Above the upper bar of a hand-moved arm, the base block's slot is open at the top and front. Close it with a cover that follows the bar.

Datum: the bar's pivot, X forward, Y up. The slot is 22 mm wide. The block's top is at Y 30, its front at X 30, and the slot's rear wall at X -17. The bar is 30 mm deep, with a round end of 15 mm radius about the pivot, and swings 45 degrees up and down. A 5 mm dowel across the slot at X -10.5, Y 24 is there as a hinge.

The cover should rest on the bar by its own weight. It must not upset the arm's balance or scratch the bar, which is anodised, and it may rise above the block. A 12 mm finger must not get in. Fifty a year, indoors.

The cover rides on a balanced bar, so it should weigh next to nothing and slide gently. PA12 does both. Printing from powder needs no mould at 50 a year and makes the bored, curved section in one piece.

It is 21.2 mm wide, which leaves 0.4 mm at each cheek. The hinge knuckle has a 6 mm radius and clears the rear wall by 0.5 mm. Its bore is 5.4 mm, so it drops freely on the 5 mm dowel.

At the front a nose of 2 mm radius rests on the bar at every angle. From the knuckle the underside slopes to X 14, Y 17, clear of the bar's round end, and then turns down to the nose. With the bar 30 degrees down, top and front lie flush with the block. Higher up, the bar lifts the hood.

CAD program (CadQuery, mm):

```python
"""Hood. Origin on B, the bar's pivot, X forward and Y upward."""

import math
import cadquery as cq

POSE = 30
LEAD_IN = 0.5  # chamfer at both ends of the bore
BLOCK_WIDTH = 60
BLOCK_END = 30  # from each pivot to its end of the block
BASE_SLOT = 22  # the bars swing in a slot
HUB_DEPTH = 47
HOOD_WIDTH, HOOD_KNUCKLE, HOOD_NOSE = BASE_SLOT - 0.8, 6, 2  # the top and the face above the upper bar lift with it
HOOD_HINGE = (HOOD_KNUCKLE + 0.5 + BLOCK_WIDTH / 2 - HUB_DEPTH, BLOCK_END - HOOD_KNUCKLE)  # from B
HOOD_THROAT = (14, 17)  # from B: here its underside turns down to the nose, clear of the bar's hub
HOOD_BORE = 5.4
BAR_DEPTH = 30


def on_bar(x, angle, clear=0):
    """The height above a pivot of its bar's upper edge, x ahead of the pivot, or of a line clear above that edge."""
    return (BAR_DEPTH / 2 + clear) / math.cos(math.radians(angle)) + x * math.tan(math.radians(angle))


(x, y), front = HOOD_HINGE, BLOCK_WIDTH / 2
nose = (front - HOOD_NOSE, on_bar(front - HOOD_NOSE, -POSE, HOOD_NOSE))

result = (
    cq.Workplane("XY")
    .moveTo(x, BLOCK_END)
    .threePointArc((x - HOOD_KNUCKLE, y), (x, y - HOOD_KNUCKLE))
    .lineTo(*HOOD_THROAT)
    .lineTo(nose[0] - HOOD_NOSE, nose[1])
    .threePointArc((nose[0], nose[1] - HOOD_NOSE), (front, nose[1]))
    .lineTo(front, BLOCK_END)
    .close()
    .moveTo(x, y)
    .circle(HOOD_BORE / 2)
    .extrude(HOOD_WIDTH / 2, both=True)
    .edges("%CIRCLE")
    .edges(cq.selectors.RadiusNthSelector(1))  # the bore, between the nose and the knuckle in size
    .chamfer(LEAD_IN)
)
```
